- Spreads the light of 24 LEDs in a ring round a robot's loudspeaker, and holds their board.
- Datum: the speaker's axis and the front face of its carrier.
- LED board: outside Ø65.5, bore Ø52.3, 3.2 thick over its LEDs, which face forward. At full white it takes 1.4 A at 5 V, 7 W.
- Speaker on the carrier: flange 52 square with 5 mm corners, screw heads up to 3.5 high, sound opening Ø46.
- Carrier: two M3 clearance holes, 44 above and below the axis.
- Chest cover: opening Ø77.6, front face 8 ahead of the carrier. Behind it there is room to 49 mm from the axis.
- Indoor use, no load beyond its own weight and falls. Yearly need: 5.

Light must pass, so this piece is printed in natural, undyed ABS, solid and with its face on the bed for an even surface.

It is a ring of Ø77 with a Ø46 bore, which leaves the speaker's opening free. The face stands 9 mm ahead of the carrier, 1 mm proud of the cover. Behind a 1.2 mm skin a groove takes the LED board with 0.2 mm of play on the radius, and the LEDs lie against the skin. The board is glued in.

The ring doesn't bear a steady full white: 7 W over its face and the board's back, 42 cm² together, at about 10 W/m²K would heat it some 170 K above the room, and ABS softens near 100 °C. So the writer of the program that drives the LEDs is asked to limit the whole board to 0.3 A, 1.5 W, about a fifth of full white, which gives some 36 K.

Only a 2.5 mm skirt at the outside reaches back to the carrier. The rest ends 4.2 mm ahead of it, clear of the speaker's 3.5 mm screw heads. The skirt's inside radius of 36 mm also clears the flange's corners at 34.7 mm.

Two tabs, 3 mm thick, reach out to the screws at 44 mm and stay hidden behind the cover. In the print they begin 6 mm above the bed, so they need supports.

The part in OpenSCAD (millimetres):

```openscad
// Diffuser. About its own axis; z = 0 lies on the speaker carrier and +z looks forward.

$fn = 192;

BOTH = [-1, 1];
M3_CLEAR = 3.4;
LEAD_IN = 0.6;
RING = 65.5;
RING_BORE = 52.3;
RING_T = 3.2;
BOSS_Y = -68;
DIFFUSER = 77;
DIFFUSER_BORE = 46;
DIFFUSER_SKIN = 1.2;
CARRIER_Y = -60;
CARRIER_REACH = 44;

RING_Y = BOSS_Y - 1 + DIFFUSER_SKIN + RING_T;  // back of the LED ring

face = CARRIER_Y - BOSS_Y + 1;
ring = CARRIER_Y - RING_Y;
outer = DIFFUSER / 2;
inner = DIFFUSER_BORE / 2;
groove = [RING_BORE / 2 - 0.2, RING / 2 + 0.2];

module rect(us, vs, radius) {
    offset(r = radius) offset(delta = -radius)
        translate([us[0], vs[0]])
            square([us[1] - us[0], vs[1] - vs[0]]);
}

module body() {
    rotate_extrude()
        polygon([
            [outer, 0],
            [outer, face - LEAD_IN],
            [outer - LEAD_IN, face],
            [inner + LEAD_IN, face],
            [inner, face - LEAD_IN],
            [inner, ring - 0.4],
            [groove[0], ring - 0.4],
            [groove[0], face - DIFFUSER_SKIN],
            [groove[1], face - DIFFUSER_SKIN],
            [groove[1], ring - 0.4],
            [outer - 2.5, ring - 0.4],
            [outer - 2.5, 0]
        ]);
}

module lug() {
    linear_extrude(3)
        difference() {
            rect([-4.5, 4.5], [outer - 2, CARRIER_REACH + 4.2], 1);
            translate([0, CARRIER_REACH]) circle(d = M3_CLEAR);
        }
}

module diffuser() {
    union() {
        body();
        for (s = BOTH)
            rotate([0, 0, s > 0 ? 0 : 180]) lug();
    }
}

diffuser();
```
